- End of a piston rod in a toggle clamp: it moves the pin on which link and rollers sit.
- Datum: the pin's axis, with the rod along -y.
- Pin 7.99 mm, which turns in the fork.
- Link in the middle, 5.9 mm thick, with an eye of 6.5 mm radius. It swings from straight ahead to square with the rod.
- Rollers begin 5.6 mm either side of the middle.
- The rod's seat is a 1 mm plate at y -19. An M6 stud stands 10 mm out of it. A tab of that plate, bent with 1 mm inner radius, lies 6.5 mm beside the axis and keeps the plate from turning.
- A fixed steel track runs 7 mm beside the axis. At the closed end a release pin waits 6.7 mm ahead of it and pushes with up to 130 N.
- Rod force 295 N; greased; 1,000 a year.

The toggle's large force passes from link to rollers through the pin, so the fork sees only the rod's 295 N. Over two ears of 2.45 mm on an 8 mm pin that is about 8 MPa. What matters is small size and a sound thread, hence heat-treated 42CrMo4, milled and blackened.

The body is 13 mm wide, which suits the tab and leaves 0.5 mm to the track. It is 11 mm thick, 0.1 short of each roller. The nose is a 6.5 mm radius about the pin, just clear of the waiting release pin.

The slot is 6.1 mm wide and its floor lies 7.3 mm behind the pin, 0.8 beyond the link's eye. That leaves 11.7 mm for the M6 thread, so the stud stops short of the link.

The pin's hole is 8.02 mm, reamed through both ears before the slot is cut, so that they line up. Corners of 1.2 mm clear the bend of the tab.

The model, in OpenSCAD:

```openscad
// Rod fork.

$fn = 96;

LEAD_IN = 0.3;                  // chamfer at the mouth of holes
PIN_D = 8;
PIN_PLAY = 0.03;
EYE_R = 6.5;
SLOT_W = 6.1;
FORK_W = 11;
FORK_L = 19;                    // from the rod pin
FORK_SLOT = 7.3;
FORK_CORNER = 1.2;
RACE_PLAY = 0.01;
ROD_PIN_D = PIN_D - RACE_PLAY;
ROD_M = 6;
EPS = 0.01;                     // overlap of cutters


// The room of a hole that runs from z = 0 downward, with a chamfered mouth.
module hole(d, depth, lead_in = LEAD_IN) {
    rotate_extrude()
        polygon([
            [0, EPS],
            [d / 2 + lead_in, EPS],
            [d / 2 + lead_in, 0],
            [d / 2, -lead_in],
            [d / 2, -depth],
            [0, -depth]
        ]);
}


module fork_face() {
    hull() {
        circle(r = EYE_R);
        for (side = [-1, 1])
            translate([side * (EYE_R - FORK_CORNER), -FORK_L + FORK_CORNER])
                circle(r = FORK_CORNER);
    }
}


module fork() {
    difference() {
        linear_extrude(height = FORK_W, center = true)
            fork_face();

        translate([0, 0, -FORK_W / 2])
            rotate([180, 0, 0])
                hole(ROD_PIN_D + PIN_PLAY, FORK_W + EPS);

        translate([-1.5 * EYE_R, -FORK_SLOT, -SLOT_W / 2])
            cube([3 * EYE_R, 3 * EYE_R, SLOT_W]);

        translate([0, -FORK_L - EPS, 0])
            rotate([-90, 0, 0])
                cylinder(h = FORK_L - FORK_SLOT + 2 * EPS, r = ROD_M / 2);
    }
}

fork();
```
